Each front suspension arm of a quad swings on two eyes. This is the one that locates the arm fore and aft. The brake pedal turns on one as well, so a machine has five, and a year takes 250.

- It holds two bought flanged plain bushes, one from each end: 16 mm bore, 18 mm outside, 16 mm of shank, and a flange 24 mm across and 1 mm thick.
- The bushes turn on a fixed steel sleeve 44 mm long. Between the faces at the sleeve's ends, the eye with its bushes may move by 0.2 mm to either side.
- The arm is a steel tube, 22 mm outside with a 2.5 mm wall, which meets the eye's side. The pedal is 6 mm steel plate.
- The nearest frame wall lies 16.6 mm from the pivot's axis.
- Braking puts 2.8 kN along the axis and 3.6 kN across it.
- The arm's two eyes must end up in line.

Length follows from the play: 44 − 2 × (1 + 0.2) = 41.6 mm. The finished bore is 18 mm to take the pressed bushes, whose shanks leave about 10 mm free in the middle.

The outside is 28 mm. That backs the whole 24 mm flange, leaves a 5.25 mm wall to weld a 2.5 mm tube to, and still clears the frame by 2.6 mm. Across the axis, 3.6 kN on two bushes of 16 × 17 mm is under 7 MPa.

It is turned from S355 bar, which welds well to the arm. Turning gives square ends, which matter because they carry the braking thrust through the flanges. Welding pulls the bore out of round and out of line, so it is reamed afterwards, together with the arm's other eye. A bore turned to its finished 18 mm would leave the reamer nothing to cut, and the bushes could sit loose. So it is turned to 17.5 mm, and the reamer brings it to 18 H7. The other eye needs the same 17.5 mm, which is asked of its designer. Both mouths are chamfered out to 19 mm, so that 0.5 mm of chamfer is left after reaming to lead the bushes in.

The part in FreeCAD (millimetres):

```python
"""Pivot eye."""

import FreeCAD as App
import Part
from FreeCAD import Vector

EDGE = 0.5  # lead-in chamfer of turned pieces
EYE_D = 28
BUSH_OD = 18
REAM = 0.5  # left in the bore's diameter for the reamer, which brings it to 18 H7 after welding
BUSH_FLANGE = 1
PIVOT_W, EYE_PLAY = 44, (0.2, 2)  # a sleeve's length, and the eyes' play to either side: the front eye locates its arm, and the rear one floats
EYE_L = PIVOT_W - 2 * (BUSH_FLANGE + EYE_PLAY[0])


def rims(shape, d):
    """The circular edges of diameter d."""
    return [e for e in shape.Edges if isinstance(e.Curve, Part.Circle) and abs(e.Curve.Radius - d / 2) < 1e-4]


bore_d = BUSH_OD - REAM
p = Part.makeCylinder(EYE_D / 2, EYE_L).cut(Part.makeCylinder(bore_d / 2, EYE_L))
p = p.makeChamfer(EDGE, rims(p, EYE_D))
# a bore's chamfers are deeper by what the reamer will take
p = p.makeChamfer(EDGE + REAM / 2, rims(p, bore_d))

result = p
Part.show(result)
```
